An electrician pulls a fuse out of its spring clip with a hookstick, at up to 200 N, and needs an opening of 38 to 52 mm to catch. The part must clamp on the fuse's top and move to a new fuse with a screwdriver. From the centre of the top face, a 44 mm cap is 4 mm thick, with a 50.8 mm ferrule below it, its top corner rounded to 4.5 mm. The clip holds the ferrule's left and right sides from 2 to 40 mm down. Its arms leave 42 mm between them behind the fuse and about 47 in front. Two screw heads, 10 mm across and 15 apart, lie 38.5 mm behind the axis and 14.7 down; the part should hit them when the fuse is pushed 1 mm too far. Dry indoor air, 600 a year.

With the ferrule's sides taken by the clip, I grip it front and back. Two jaws, bored 50.8 mm, hang from a gabled bridge over the cap, and one M8 cross screw above the fuse squeezes them. Their shoulders rest on the ferrule's corner. The front jaw is 40 mm wide and the rear one 28, so it still passes between the clip's arms if the eye is fitted askew.

The rear jaw carries a buffer faced at 37.5 mm, which leaves the 1 mm before the screw heads. Askew, the corner of this 25 mm wide buffer reaches further back: at 5 degrees 37.5 cos 5° + 12.5 sin 5° = 38.4 mm, almost to the heads. Beyond that the fuse would not go home, so the ring must point straight forward from the clip when the cross screw is tightened. The ring is a 7 mm round with a 43 mm opening, 39.5 where the screw's boss juts in, egg-shaped so that the hookstick settles at its crown. As a closed ring, it bends at about 0.318 x 200 x 25 / 33.7 = 47 MPa, against 180 yield. Sand casting in aluminium bronze makes ring and jaws in one, parted in the ring's plane, with a core between the jaws.

CAD program (CadQuery, mm):

```python
"""Operating eye."""

from math import cos, radians, sin, tan
import cadquery as cq

CLEAR_M8 = 9
DRAFT = 1.2
STOCK = 1.5
EDGE_R = 1.5
FERRULE_D = 50.8
FERRULE_L = 51
FERRULE_R = FERRULE_D / 2
JAW_R, JAW_W, JAW_SEAT, JAW_END, EAVES, PEAK, PEAK_W, ROOF_RISE = 30.5, 40, -5.1, -23, 16.5, 40, 11, 6
RING_Y, RING_Z, RING_R, CROWN_R, CROWN_ARC, RING_D = -31, 5, 25, 14, 108, 7
EYE_SCREW_Z, BOSS_D, FRONT_BOSS, REAR_BOSS = 7, 14, -38, 32
REAR_JAW_W = 28  # between the clip's leaves, where it may stand 5 degrees out of line; beyond that its buffer's corner meets a screw head
BUFFER_Y = 37.5
BUFFER_Z = -15
BUFFER_H = 10


def both_sides(half):
    """An outline from the corners of its right half, listed upward."""
    return half + [(-x, y) for x, y in reversed(half) if x]


def gabled_round(radius, foot, peak, ridge_r):
    """An upright cylinder under a 45 degree roof, drafted from a parting at x = 0."""
    corners = both_sides([(radius + 2, foot), (radius + 2, peak - radius - 2), (0, peak)])
    gable = cq.Sketch().polygon(corners + corners[:1]).vertices(">Y").fillet(ridge_r)
    house = cq.Workplane("YZ").placeSketch(gable).extrude(radius + 1, both=True, taper=DRAFT)
    return house.intersect(cq.Workplane("XY").cylinder(4 * peak, radius))


def eye_core():
    return gabled_round(FERRULE_R - STOCK, JAW_END - 20, PEAK - ROOF_RISE, 2)


def eye_casting():
    front = (
        cq.Workplane("XZ")
        .polyline(both_sides([(JAW_W / 2, JAW_END - 1), (JAW_W / 2, EAVES), (PEAK_W / 2, PEAK)]))
        .close()
        .extrude(JAW_R + 1, both=True)
        .edges("|Y")
        .edges(">>Z[1]")
        .fillet(10)
    )
    casting = (
        gabled_round(JAW_R, JAW_END, PEAK, 5)
        .intersect(front)
        .faces()
        .filter(lambda f: abs(f.normalAt().x) > 0.8 and abs(f.Center().y) < 1)
        .edges()
        .filter(lambda e: abs(e.Center().y) > 1)
        .fillet(EDGE_R)
    )

    depth = JAW_W - REAR_JAW_W
    flared = 2 * JAW_R + 2 * depth * tan(radians(20))
    for side in (-1, 1):
        plane = cq.Plane((side * REAR_JAW_W / 2, JAW_R, -JAW_R), (0, 1, 0), (side, 0, 0))
        casting = casting.cut(
            cq.Workplane(plane)
            .rect(2 * JAW_R, 2 * JAW_R)
            .workplane(offset=depth)
            .rect(flared, flared)
            .loft(ruled=True)
        )

    buffer = (
        cq.Workplane("YZ")
        .center(BUFFER_Y + STOCK - FERRULE_R / 2, BUFFER_Z)
        .rect(FERRULE_R, BUFFER_H)
        .extrude(REAR_JAW_W / 2 - EDGE_R, both=True, taper=DRAFT)
    )

    run = (RING_R - CROWN_R) * tan(radians(CROWN_ARC / 2))

    def on_crown(angle):
        a = radians(angle)
        return (RING_Y - CROWN_R + CROWN_R * cos(a), RING_Z + run + CROWN_R * sin(a))

    def on_bow(angle):
        a = radians(angle)
        return (RING_Y - RING_R + RING_R * cos(a), RING_Z + RING_R * sin(a))

    path = (  # egg-shaped, so that a hookstick settles in it
        cq.Workplane("YZ")
        .moveTo(RING_Y, RING_Z)
        .lineTo(RING_Y, RING_Z + run)
        .threePointArc(on_crown(CROWN_ARC / 2), on_crown(CROWN_ARC))
        .lineTo(*on_bow(CROWN_ARC))
        .threePointArc(on_bow((CROWN_ARC + 360) / 2), (RING_Y, RING_Z))
        .close()
    )
    ring = (
        cq.Workplane("XY", origin=(0, RING_Y, RING_Z))
        .circle(RING_D / 2)
        .sweep(path, transition="transformed")
    )

    boss = (
        cq.Workplane("XZ", origin=(0, FRONT_BOSS, EYE_SCREW_Z))
        .circle(BOSS_D / 2)
        .extrude(FRONT_BOSS - REAR_BOSS)
        .edges("<Y")
        .fillet(2.5)
    )
    return casting.union(buffer).union(ring).union(boss).cut(eye_core())


beyond_buffer = cq.Workplane("XZ", origin=(0, BUFFER_Y, 0)).rect(2 * JAW_R, 2 * JAW_R).extrude(-2 * STOCK)
# jaws for a 2 in ferrule; their shoulders rest on its corner
ferrule = cq.Workplane("XY", origin=(0, 0, JAW_SEAT)).circle(FERRULE_R).extrude(-FERRULE_L)
screw = cq.Workplane("XZ", origin=(0, REAR_BOSS, EYE_SCREW_Z))

eye = (
    eye_casting()
    .cut(beyond_buffer)
    .cut(ferrule)
    .cut(screw.circle(CLEAR_M8 / 2).extrude(REAR_BOSS))
    .cut(screw.circle(8 / 2).extrude(REAR_BOSS - FRONT_BOSS + 1))
)

result = eye
```
